Each arm of a spraying drone leaves the frame through a block at the corner. Datum: the tube's axis at the frame's outer face, x outward.

- Arm tube: 30 ±0.1 mm. It slides in from outside, must be gripped without play, and comes out again for repair. A clamp holds its inner end at x = −48.
- Lower plate: top face 18 mm below the axis, ending at x = 0, with 3.4 mm holes at x = −20, 21 mm to either side.
- Side rails: end faces 25.2 mm to either side. Their tops lie 15 mm above the axis, with M3 threads at x = −12.3, 31.5 mm to either side. The rails run back at 45° to the arm and, 4.7 mm past these threads, step up to 22 mm above the axis.
- Upper plate: its corner reaches x = −30.

The rotor lifts with 120 N at x = 425. With the block bearing near x = −1, that puts 120 × 473/47 = 1.2 kN upward on it. Spray and wash water reach everything. We need 1,200 a year.

The 1.2 kN upward load sets the fastening. Two M3 bolts run through the block's full height to nuts under the lower plate, free of aluminium threads. Two wings, 8 mm thick, reach over the rails and are screwed down there, which ties plate, rails and tube together.

To support the tube over a long way, the 30.2 mm bore runs from x = −29 to the end of a collar at x = 28. The collar is 35 mm outside, 2.4 mm thick, and slit 2.5 mm wide from x = 3 outward. One M3 screw through a side lug closes or frees it.

I mill it from 6061-T6, as thick body and thin collar are one piece and a mould would not pay. It is anodised black against spray and wash water. The inner face at x = −29 clears the upper plate by 1 mm. Screw heads sink 3 mm into the top, which also has an 11 × 26 mm window over the tube.

CAD program (CadQuery, mm):

```python
"""Corner block. Origin on the tube's axis in the outer face; x runs out along the arm."""

import math
import cadquery as cq

M3_CLEAR = 3.4
LEAD_IN = 0.5
SLIT = 2.5
FRAME_HALF = 130
CORNER_R = 159  # from the frame's centre to the outer face; r counts from that centre along the arm, s across it
BAY = 36  # between the plates
BLOCK_L, BLOCK_HALF, BLOCK_TOP = 29, 25, 23  # corner block; heights from the arm's axis
WING_HALF, WING_Z = 37.5, 15
BLOCK_BOLT = (139, 21)
BLOCK_SLOT, BLOCK_SLOT_R = (148, 11, 26), 3.5  # r, length, width of the window over the tube
HEAD_BORE, HEAD_DEPTH = 6, 3
COLLAR_D, COLLAR_L, SLIT_END = 35, 28, 3
LUG_OUT, LUG_H, LUG_L, LUG_SCREW = 26.5, 14, 10, 22.5
RAIL_T = 8
RAIL_SCREW = 81.5
TUBE_SEAT = 30.2
sin, cos = (lambda a, f=f: f(math.radians(a)) for f in (math.sin, math.cos))


def polar(angle, r, s=0):
    return (r * cos(angle) - s * sin(angle), r * sin(angle) + s * cos(angle))


def slab(x, y, z):
    """A box between limits."""
    return cq.Workplane("XY", origin=(sum(x) / 2, sum(y) / 2, sum(z) / 2)).box(
        abs(x[1] - x[0]), abs(y[1] - y[0]), abs(z[1] - z[0])
    )


WING_SCREW = polar(-45, FRAME_HALF - RAIL_T / 2, RAIL_SCREW)  # r, -s

tip = BLOCK_HALF - WING_HALF
back = WING_HALF - (BLOCK_L + tip)
block = (
    cq.Workplane("XY", origin=(0, 0, -BAY / 2))
    .polyline([(0, -BLOCK_HALF), (0, BLOCK_HALF), (tip, WING_HALF), (-BLOCK_L, back), (-BLOCK_L, -back), (tip, -WING_HALF)])
    .close()
    .extrude(BAY / 2 + BLOCK_TOP)
)
for side in (-1, 1):  # the rails run under the wings
    block = block.cut(slab((-BLOCK_L, 0), (side * BLOCK_HALF, side * 2 * WING_HALF), (-BAY, WING_Z)))

collar = (
    cq.Workplane("YZ")
    .circle(COLLAR_D / 2)
    .extrude(COLLAR_L)
    .union(slab((0, COLLAR_L), (-LUG_OUT, 0), (-LUG_H / 2, LUG_H / 2)))
    .edges("|X")
    .edges(cq.selectors.BoxSelector((0, -COLLAR_D / 2, -LUG_H), (COLLAR_L, -TUBE_SEAT / 2, LUG_H)))
    .fillet(4.5)
    .cut(slab((0, COLLAR_L - LUG_L), (-LUG_OUT, -COLLAR_D / 2), (-LUG_H, LUG_H)))
)

tube = cq.Workplane("YZ", origin=(-BLOCK_L, 0, 0)).circle(TUBE_SEAT / 2).extrude(BLOCK_L + COLLAR_L)
block = (
    block.union(collar)
    .cut(tube)
    .faces(">X")
    .edges("%CIRCLE")
    .filter(lambda e: abs(e.radius() - TUBE_SEAT / 2) < 1e-4)
    .chamfer(LEAD_IN)
)

slit = (
    cq.Workplane("XZ", origin=(COLLAR_L, 0, 0))
    .slot2D(2 * (COLLAR_L - SLIT_END), SLIT)
    .extrude(LUG_OUT)
)
lug_screw = cq.Workplane("XY", origin=(COLLAR_L - LUG_L / 2, -LUG_SCREW, 0))
window = (
    cq.Workplane("XY", origin=(BLOCK_SLOT[0] - CORNER_R, 0, 0))
    .box(*BLOCK_SLOT[1:], BLOCK_TOP, centered=(True, True, False))
    .edges("|Z")
    .fillet(BLOCK_SLOT_R)
)
block = (
    block.cut(slit)
    .cut(lug_screw.circle(M3_CLEAR / 2).extrude(LUG_H))
    .cut(lug_screw.circle(3 / 2).extrude(-LUG_H))
    .cut(window)
)

result = (
    block.faces(">Z")
    .workplane(origin=(0, 0, BLOCK_TOP))
    .pushPoints([(r - CORNER_R, side * s) for r, s in (BLOCK_BOLT, WING_SCREW) for side in (-1, 1)])
    .cboreHole(M3_CLEAR, HEAD_BORE, HEAD_DEPTH)
)
```
